A levelling valve feeds or vents the air springs of a measuring table and must use no air at rest. This is its housing; 120 a year. Heights are from its underside, distances from the plunger's axis.

- A 7 mm ball, sprung upward, shuts off the 5.5 bar supply with its centre at 27.55 mm.
- A 7.95 mm plunger from above pushes it down with a 3.8 mm nose. The nose is hollow: lifted off the ball, it vents the outlet up through the plunger and out of side holes above the O-ring. The plunger's O-ring, 8.3 mm across, stays above 42 mm.
- An 8.04 mm spring retainer is pressed in from below, at 12 to 16 mm.
- G1/8 connections: supply below, outlet and gauge on opposite sides.
- A lever 12 mm wide and 6 mm thick turns on a 3 mm pin, 14 mm toward the gauge, at 64 mm. It pulls the pin up with 45 N.
- A bracket face lies 12.5 mm beside the axis, with M5 threads 13 mm toward the gauge, at 12 and 50 mm.
- The table comes down to 86 mm.

Ball and plunger must meet on one line, or the valve leaks at rest. Seat and guide are therefore bored on one axis in a single block, milled from 6061-T6 and anodised. Both are reamed in one set-up, and the seat's edge is lapped.

The seat is the lower edge of a 5 mm hole at 30 mm height. A 7 mm ball rests on it with its centre √(3.5² − 2.5²) = 2.45 mm lower, as required. The hole leaves 0.6 mm around the nose for air. Below it a 7.9 mm bore keeps the ball central and lets air pass.

The guide is 8 mm, which squeezes the O-ring lightly. A 4 mm cross passage at 37 mm joins outlet and gauge. It lies above the seat and 3 mm below the O-ring's lowest position.

The block is 40 x 25 x 55 mm. At the gauge end it rises to 70 mm as a fork, 16 mm below the landed table. The 12.4 mm slot gives the lever 0.2 mm each side, and 2.97 mm holes grip the pin.

CAD program (CadQuery, mm):

```python
"""Valve body. Supply from below, gauge toward +x, outlet toward -x."""

import cadquery as cq

CONE = 0.3  # height of a 118 degree drill point, in diameters
PORT_D = 9.73
PORT_CORE = 8.8
PORT_TAP = 10
PORT_DRILL = 12
SCREW_HOLE = 5.5
VALVE_BACK, VALVE_L, VALVE_W, VALVE_H, FORK_Z, FORK_H, FORK_L, FORK_GAP = 18, 40, 25, 55, 59.5, 70, 15, 12.4
VALVE_FRONT = VALVE_L - VALVE_BACK
SEAT_Z, SEAT_D, GUIDE_Z, GUIDE_D, OUTLET_Z, PASSAGE_D, MOUTH_D, MOUTH_DEPTH = 30, 5, 32, 8, 37, 4, 12, 1.5
CAGE_D = 7.9
RETAINER_SEAT = 8
RETAINER_L = 4
MOUNT_X, MOUNT_Z = 13, (12, 50)
PIVOT_X = 14
PIVOT_Z = 64
PIN_SEAT = 2.97
POPPET_SPRING_Z = PORT_DRILL + RETAINER_L


def drilled(d, depth, tap=0, tap_depth=0):
    """A blind hole downward from the origin, with the drill's point and a tapped part."""
    points = [(d / 2, -depth), (0, -depth - CONE * d), (0, 0)]
    if tap:
        points += [(tap / 2, 0), (tap / 2, -tap_depth), (d / 2, -tap_depth)]
    else:
        points += [(d / 2, 0)]
    return cq.Workplane("XZ").polyline(points).close().revolve(360, (0, 0, 0), (0, 1, 0))


port = drilled(PORT_CORE, PORT_DRILL, PORT_D, PORT_TAP)
outlet = port.rotate((0, 0, 0), (0, 1, 0), -90).translate((-VALVE_BACK, 0, OUTLET_Z))
gauge_port = port.rotate((0, 0, 0), (0, 1, 0), 90).translate((VALVE_FRONT, 0, OUTLET_Z))
passage = cq.Workplane("YZ", origin=(-VALVE_BACK, 0, OUTLET_Z)).circle(PASSAGE_D / 2).extrude(VALVE_L)

guide = cq.Workplane("XY", origin=(0, 0, GUIDE_Z)).circle(GUIDE_D / 2).extrude(VALVE_H - GUIDE_Z)
mouth = drilled(MOUTH_D, MOUTH_DEPTH).translate((0, 0, VALVE_H))  # lets the exhaust out and leads the seal in

fork_gap = cq.Workplane("XY", origin=(PIVOT_X, 0, FORK_Z)).rect(VALVE_L, FORK_GAP).extrude(FORK_H)
mounts = (
    cq.Workplane("XZ")
    .pushPoints([(MOUNT_X, z) for z in MOUNT_Z])
    .circle(SCREW_HOLE / 2)
    .extrude(VALVE_W, both=True)
)
pin = cq.Workplane("XZ").moveTo(PIVOT_X, PIVOT_Z).circle(PIN_SEAT / 2).extrude(VALVE_W, both=True)

body = (
    cq.Workplane("XY")
    .moveTo(VALVE_FRONT - VALVE_L / 2, 0)
    .rect(VALVE_L, VALVE_W)
    .extrude(VALVE_H)
    .moveTo(VALVE_FRONT - FORK_L / 2, 0)
    .rect(FORK_L, VALVE_W)
    .extrude(FORK_H)
    .cut(fork_gap)
    .cut(guide)
    .cut(mouth)
)

for d, depth in (
    (SEAT_D, GUIDE_Z),
    (CAGE_D, SEAT_Z),
    (RETAINER_SEAT, POPPET_SPRING_Z + 1),
    (PORT_CORE, PORT_DRILL),
    (PORT_D, PORT_TAP),
):
    body = body.cut(cq.Workplane("XY").circle(d / 2).extrude(depth))

result = body.cut(gauge_port).cut(outlet).cut(passage).cut(mounts).cut(pin)
```
